- Job: couples a robot joint's gear to a neighbouring piece's port.
- Datum: the port's floor is z = 0, gear toward +z.
- Port: recess 89 mm wide, 5 deep. Ten M4 hexagon screws with 8 mm washers on a 77 mm circle, at 30° to 150° and 210° to 330° in 30° steps. They stay in, slightly loose, and are tightened from the side. A radial M3 screw enters at 0°, z = 2.25.
- Bearing inner ring: bore 50, face at z = 18.5. Seal lip: 55 mm, z = 11 to 16.
- Gear hub: face at z = 21.5, eight M4 threads on a 41 mm circle, 3 mm dowel between two.
- Cable tube's flange: 23.8 wide, z = 2 to 4, four M2 on an 18 mm circle; its 13 mm hub ends at z = 10. The 10 mm tube runs on through the plate, with a 10 x 1.8 O-ring behind that hub.
- 113 N·m peak, torque or tilt. Its weight loads no axis.
- 1,200 a year.

Nearly every face is round about one axis, so the plate is turned and then milled. Weight does no harm here, so C45 is chosen: it is three times as stiff as aluminium in the same thickness.

The port's screws stay in, so the flange has ten keyholes: 9 mm eyes pass the washers, and a 12° twist brings 4.5 mm slots under them. The flange is 6.5 mm thick and stands 1.5 mm out of the port, where a spanner reaches the heads. At 2.7 N·m and a friction of 0.15, ten M4 pass 195 N·m. A radial thread takes the M3 key.

The 55 mm neck carries the seal lip and ends in a shoulder against the bearing ring. The end face stays 0.15 mm short of the hub, so the eight screws clamp the ring and not plate on hub. Their heads lie in 6.5 mm deep counterbores, below the plate's face. O-ring glands close the port side and the hub joint.

CAD program (build123d, mm):

```python
"""Large output plate. Heights count from the joint module's origin: the port's floor lies at z = -68, the gear toward +z."""

import math
from functools import cache
from build123d import *

SPEED = 180
RATIO = 120
EFFICIENCY = 0.7  # of a warm gear at its rated load
PITCH = {2: 0.4, 2.5: 0.45, 3: 0.5, 4: 0.7, 5: 0.8, 6: 1, 8: 1.25}
CLEAR = {2: 2.4, 2.5: 2.9, 3: 3.4, 4: 4.5, 5: 5.5, 8: 9}
COUNTERBORE = {2.5: 5, 3: 6, 4: 8}
SLIP = 0.02  # a side, off the spigots
PORT_SLIP = 0.04  # a side, off the keyhole plates, which are twisted in their ports
NIP = 0.15  # the seats of a crossed roller bearing are so much shallower than its rings (0 / -0.1 wide), which the screws then clamp
GLAND = (0.8, 1.3)  # depth and width of an O-ring's gland, of its cord
LEAD = 0.4  # lead-in chamfer
EDGE = 0.3  # broken edge
RING_SPIGOT = 2.5
PLATE_SPIGOT = 3
RECESS = 5  # of a port
PLATE_PROUD = 1.5  # of a keyhole plate over the port's rim
HUB_FLANGE = (3, 2.5)  # wide, thick: the circular spline's screws pass outside it
CUP_PILOT = 1.5
WEB_RELIEF = 0.5
SEAL_W = 3
CORD = 1  # of the O-rings in turned and moulded glands
FACE_CORD = 1.5  # of the O-rings in milled grooves
FACE_GROOVE = 2
PILOT_STEP = 0.25  # the rear plate's seat is so much wider a side than the stator, and stays clear of its glue
WINDING_GAP = 1  # machined round the motor's end turns
FRONT_BEARING = (17, 26, 5)  # 6803


class Module:
    """The sizes of one module, with the heights that follow from stacking its parts and the ratings that follow from motor and gear."""

    def __init__(self, **given):
        vars(self).update(given)
        self.mate = self.end - self.seam  # the rim of the port that the output couples to
        self.face = self.mate - RECESS
        self.gap_top = self.seam - self.ring_t
        self.cross_z = self.end + RING_SPIGOT
        self.cross_top = self.cross_z + self.cross_w
        self.hub_z = self.cross_z + PLATE_SPIGOT
        self.hub_top = self.cross_top + HUB_FLANGE[1]
        self.cup_z = self.hub_top - CUP_PILOT
        self.spline_z = self.cup_z + self.cup_depth
        self.web = self.spline_z + self.spline_w
        self.seal_z = self.web + WEB_RELIEF
        self.front_z = self.seal_z + SEAL_W + 1
        self.front_top = self.front_z + FRONT_BEARING[2]
        self.cam_top = self.web - 0.3
        self.track_top = self.front_z - 0.5
        self.relief_z = self.stack_z - self.winding - WINDING_GAP
        self.relief_r = self.stator_d / 2 - self.stator_rim + WINDING_GAP
        self.rotor_z = self.stack_z - 2
        self.rotor_top = self.stack_z + self.stack + 2
        self.pilot_r = self.stator_d / 2 + PILOT_STEP
        self.neck_r = self.output_seal[0] / 2
        self.housing_ring = (self.cross_od - 2 * CORD, CORD)
        self.outer_hub_ring = (self.cross_bore - 2.5 * CORD, CORD)
        self.rated = min(self.gear_average, round(self.motor_torque * RATIO * EFFICIENCY))
        self.peak = min(self.gear_peak, round(self.motor_peak * RATIO * EFFICIENCY))
        self.speed = min(SPEED, round(6 * self.motor_rpm / RATIO))


LARGE = Module(
    name="Large", barrel_r=48, seam_r=47, end=-52, seam=11, ring_t=5, port=58, rim_z=41, slant=15, arch=22,
    cap_screw_r=41, cap_angles=(45, 135, 225, 315), cap_facets=(), flare_r=42.5, flare_z=10, flare_top=25,
    inner_r=45, floor=-2, plate_r=44.5, bolt_r=38.5, bolt=(4, 14), washer=(8, 0.8), keyhole=9, link_bore_r=26,
    hub_screw_r=20.5, hub_screw=(4, 20), ring_screw_r=43, ring_screw=(3, 8),
    output_seal=(55, 63, 5), inner_hub_ring=(32, CORD), port_ring=(63, FACE_CORD),
    cross_bore=50, cross_od=80, cross_w=13, cross_pitch=64.3, roller=4.9,  # crossed roller bearing
    gear=20, spline_od=70, spline_w=7.5, spline_pcd=62, spline_screw=(3, 14), teeth_d=50.8,
    cup_depth=21.5, boss_d=32, boss_bore=16, boss_pcd=24, boss_screws=8, gear_average=64, gear_peak=113,
    stator_d=70, stack=10, stack_z=11, winding=5, gap_d=51, rotor_bore=40, stator_rim=2, phase_d=1.8,
    motor_torque=0.75, motor_peak=2.1, motor_rpm=3500, pilot_z=27.5, clutch_sheet=0.45, clutch_free=6.2, clutch_force=80,
)
BOLT_ANGLES = (30, 60, 90, 120, 150, 210, 240, 270, 300, 330)
TWIST = 12  # of the keyhole coupling
KEY_SCREW = (3, 6)  # through the port's rim into the plate; its head seats on the rim
KEY_Z = -2.75
KEY_THREAD = 6
HUB_SCREWS = 8
HUB_ENGAGED = 5
HUB_DOWEL = (3, 8)
DOWEL_ANGLE = 180 / HUB_SCREWS
SHAFT_BORE = 11
TUBE_FLANGE = (24, 2, 13, 6)  # diameter, thickness, hub diameter, hub length
TUBE_SINK = 2
TUBE_RING = (10, 1.8)
TUBE_SCREW_R = 9
TUBE_SCREW = (2, 6)
DOWN = (Align.CENTER, Align.CENTER, Align.MAX)
FLIP = Rot(180, 0, 0)
ALONG_X = Rot(0, 90, 0)


def even(count, start=0):
    return [start + k * 360 / count for k in range(count)]


def circle_of(r, angles, z=0):
    return [Rot(0, 0, a) * Pos(r, 0, z) for a in angles]


def from_below(places):
    return [place * FLIP for place in places]


def chamfered(corners):
    """An outline of (r, z) points; a corner written (r, z, c) is chamfered by c."""
    points = []
    for k, (r, z, *c) in enumerate(corners):
        if not c:
            points.append((r, z))
            continue
        for other in (corners[k - 1], corners[(k + 1) % len(corners)]):
            share = c[0] / math.dist((r, z), other[:2])
            points.append((r + (other[0] - r) * share, z + (other[1] - z) * share))
    return points


def half_section(corners):
    with BuildSketch(Plane.XZ) as section:
        with BuildLine():
            Polyline(*chamfered(corners), close=True)
        make_face()
    return section.sketch


def thread_depth(d, engaged):
    """Depth of a blind thread for a screw that enters so far."""
    return engaged + 2 * PITCH[d]


def tap_drill_depth(d, depth):
    return depth + 2 * PITCH[d]


def blind_hole(d, depth):
    Cylinder(d / 2, depth, align=DOWN, mode=Mode.SUBTRACT)


def tapped_hole(d, depth):
    blind_hole(d, depth)
    blind_hole(d - PITCH[d], tap_drill_depth(d, depth))


def gland_depth(cord):
    return GLAND[0] * cord


def face_groove(ring, z):
    """The section of an O-ring's groove in a face that looks down."""
    inner, outer = ((sum(ring) + side * FACE_GROOVE) / 2 for side in (-1, 1))
    return half_section([(inner, z), (outer, z), (outer, z + gland_depth(ring[1])), (inner, z + gland_depth(ring[1]))])


def key_frame(r):
    """On the key screw's axis, so far from the middle of a port; z points outward."""
    return Pos(r, 0, KEY_Z) * ALONG_X


@cache
def keyhole_cut(j):
    """Ten keyholes, the groove of the O-ring inside them and the thread of the key screw, in a plate that lies in a port."""
    with BuildPart() as cut:
        with BuildSketch(Plane.XY.offset(-RECESS)):
            for angle in BOLT_ANGLES:
                SlotArc(Edge.make_circle(j.bolt_r, start_angle=angle, end_angle=angle + TWIST), CLEAR[j.bolt[0]])
            with Locations(circle_of(j.bolt_r, [a + TWIST for a in BOLT_ANGLES])):
                Circle(j.keyhole / 2)
        extrude(amount=RECESS + PLATE_PROUD)
        revolve(face_groove(j.port_ring, -RECESS), Axis.Z)
        with Locations(key_frame(j.plate_r)):
            Cylinder(KEY_SCREW[0] / 2, KEY_THREAD, align=DOWN)
            Cylinder((KEY_SCREW[0] - PITCH[KEY_SCREW[0]]) / 2, tap_drill_depth(KEY_SCREW[0], KEY_THREAD), align=DOWN)
    return cut.part


def hub_screw_seat(j):
    return j.hub_z + HUB_ENGAGED - j.hub_screw[1]


TUBE_THREAD = thread_depth(TUBE_SCREW[0], TUBE_SCREW[1] - TUBE_FLANGE[1])
TUBE_GLAND = TUBE_SINK + TUBE_FLANGE[1] + TUBE_FLANGE[3]  # where it starts, over the plate's face


def output_plate_section(j):
    rim, spigot, floor, back = j.plate_r - PORT_SLIP, j.cross_bore / 2 - SLIP, j.face + TUBE_SINK + TUBE_FLANGE[1], j.mate + PLATE_PROUD
    outer, inner, gland, land = j.outer_hub_ring[0] / 2, j.inner_hub_ring[0] / 2 + CORD, j.hub_z - gland_depth(CORD), j.hub_z - NIP
    bore, step = TUBE_FLANGE[2] / 2, j.face + TUBE_GLAND + round(GLAND[1] * TUBE_RING[1], 1)
    return [(TUBE_FLANGE[0] / 2, j.face, EDGE), (rim, j.face, LEAD), (rim, back, EDGE), (j.neck_r, back), (j.neck_r, j.cross_z, LEAD),
            (spigot, j.cross_z), (spigot, gland, EDGE), (outer, gland), (outer, land), (inner, land), (inner, gland),
            (SHAFT_BORE / 2, gland, EDGE), (SHAFT_BORE / 2, step), (bore, step), (bore, floor, LEAD), (TUBE_FLANGE[0] / 2, floor)]


j = LARGE

d = j.hub_screw[0]
with BuildPart() as plate:
    revolve(half_section(output_plate_section(j)), Axis.Z)
    add(Pos(0, 0, j.mate) * keyhole_cut(j), mode=Mode.SUBTRACT)
    with Locations(from_below(circle_of(j.hub_screw_r, even(HUB_SCREWS), j.face))):
        CounterBoreHole(CLEAR[d] / 2, COUNTERBORE[d] / 2, hub_screw_seat(j) - j.face)
    with Locations(circle_of(j.hub_screw_r, [DOWEL_ANGLE])):
        Hole(HUB_DOWEL[0] / 2)
    with Locations(from_below(circle_of(TUBE_SCREW_R, even(4, 45), j.face + TUBE_SINK + TUBE_FLANGE[1]))):
        tapped_hole(TUBE_SCREW[0], TUBE_THREAD)

result = plate.part
```
